Please design the shaft of a sample wheel that turns about a horizontal axis in steps of 45 degrees. Positions are along the axis, from the housing's left face; the housing's walls leave x = 2 to 498.

Two ball bearings with 8 mm bore sit at x = 15 to 20 and 474 to 479. The shaft must locate itself between them. Two flanged hubs with 10 mm bore carry the wheel's ends; their set screws are at x = 42 and 458. A belt pulley with 8 mm bore covers x = 481.5 to 497.5, with its set screw at x = 485 and the belt at x = 493. All three set screws must point the same way, because they align the two ends of the wheel.

The wheel weighs about 2.3 kg, carried at its ends. Drive torque peaks at 0.8 N m, half of it going to each hub, and the belt pulls with up to 80 N. Samples sit at 65 mm radius and must not lag noticeably at the far end. 150 a year.

Twist matters more than strength here, since a lag at the far hub shifts the samples. I take 10 mm bright stainless bar. Half the peak torque over the 416 mm between set screws twists it by 400 x 416 / (77,000 x 982) = 0.0022 rad, or 0.14 mm at the samples.

The ends are turned to 8 mm for bearings and pulley. Their shoulders, at x = 20.1 and 473.9, stand 0.1 mm from each bearing, so the shaft is located without rings or collars. The belt's 80 N acts 16.5 mm outside the bearing's middle and gives 1,320 / 50 = 26 MPa in the journal.

Three flats, 7 mm long and 0.5 deep, lie in one line under the set screws. They clock both hubs and keep the screws from raising a burr that would jam a hub on removal. The shaft is 483 mm long, with chamfered ends to start the bearings.

CAD program (CadQuery, mm):

```python
"""Carousel shaft, drawn along z: the brief's x, from the housing's left face. The flats face +y."""

import cadquery as cq

FLAT = 0.5
FLAT_L = 7
DISC_T = 6
DISC_X = (28, 466)
RIGHT_STAND_X = (473, 481)
SHAFT_D = 10
JOURNAL_D = 8
SHAFT_X = (14.5, 20.1, 473.9, 497.5)


def turned(profile):
    """Revolves corners (radius, z) about Z."""
    return cq.Workplane("XZ").polyline(profile).close().revolve(360, (0, 0, 0), (0, 1, 0))


FLAT_X = (DISC_X[0] + DISC_T + 8, DISC_X[1] - 8, RIGHT_STAND_X[0] + 12)  # under the set screws of both hubs and of the pulley


def shaft_profile():
    a, b, c, d = SHAFT_X
    return [(JOURNAL_D / 2 - 0.5, a), (JOURNAL_D / 2, a + 0.5), (JOURNAL_D / 2, b), (SHAFT_D / 2, b), (SHAFT_D / 2, c), (JOURNAL_D / 2, c), (JOURNAL_D / 2, d - 0.5), (JOURNAL_D / 2 - 0.5, d)]


shaft = turned([(0, SHAFT_X[0]), *shaft_profile(), (0, SHAFT_X[3])])
for x, d in zip(FLAT_X, (SHAFT_D, SHAFT_D, JOURNAL_D)):
    shaft = shaft.cut(
        cq.Workplane("XY")
        .box(2 * d, d, FLAT_L, centered=(True, False, True))
        .translate((0, d / 2 - FLAT, x))
    )

result = shaft
```
